Two side plates join the ends of an arm's parallel links to its elbow. You are designing that plate; one piece must serve both sides.

Origin is the lower link's pin, x outward, z up. The upper pin is at z = 130. Each pin sits in a Ø34 bush. The elbow housing has its axis at x = 110, runs from z = -100 to 60, and is Ø116 with two flats 110 mm apart, where the plates are welded on.

Under the housing lies a Ø300 brake disc, its top at z = -100. Stop-peg nuts 14.8 mm high may sit anywhere on its 90 mm radius and must be reachable; the ends of their screws stand 18 mm above the disc. The disc's caliper swings with the arm, up to 156° to either side of straight out. It begins 118 mm from the housing's axis, with its top at z = -80; from 158 mm outward its top is at z = -66, and its bolt heads reach z = -54.

With the arm stretched, the links push and pull with 16 kN each, shared by both plates. Folded sideways, the arm tips the housing across the plates with 2 kN·m. We make 40 arms a year.

Stiffness and weld length matter more here than strength. In its own plane, each plate carries about 1 kN·m. Between pins and housing it is over 200 mm deep, so 12 mm of S355 sees only some 10 MPa.

The sideways load is the harder one, because it works on the welds. The plate therefore covers the housing's flat from z = -80 to the housing's top, 140 mm, and runs past it to x = 180. Its lower edge stays 20 mm above the disc, so the 14.8 mm nut fits under it at every hole, and the screw's end clears it by 2 mm. The lower corner on the pins' side is cut off, so the caliper can swing past.

Around the pins the outline keeps at least 13 mm of steel outside the bush holes. All corners are rounded to R18.

The outline is laser cut, and the same flat piece fits either side. The two holes are drawn at their finished Ø34. The laser cuts them at Ø30, and they are bored to size in line through both plates after welding, since welding moves them.

The model, in FreeCAD:

```python
"""Carrier plate, drawn flat: y here is the brief's z, and the thickness runs along z."""

import FreeCAD as App
import Part
from FreeCAD import Vector

PIVOT_GAP = 130
BUSH_D = 34
CARRIER_T = 12
ELBOW_DROP = 100
NUT_ROOM = 20  # between the plates and the disc, for the peg's nut
CARRIER_OUTLINE = [(-35, 160), (-35, -10), (17, NUT_ROOM - ELBOW_DROP), (180, NUT_ROOM - ELBOW_DROP), (180, 20), (92, 160)]

points = [Vector(x, y, 0) for x, y in CARRIER_OUTLINE]
plan = Part.Face(Part.makePolygon(points + points[:1]))
part = plan.extrude(Vector(0, 0, CARRIER_T))
corners = [e for e in part.Edges if e.BoundBox.ZLength > CARRIER_T / 2]
part = part.makeFillet(18, corners)

for y in (0, PIVOT_GAP):
    part = part.cut(Part.makeCylinder(BUSH_D / 2, CARRIER_T, Vector(0, y, 0)))

result = part
Part.show(result)
```
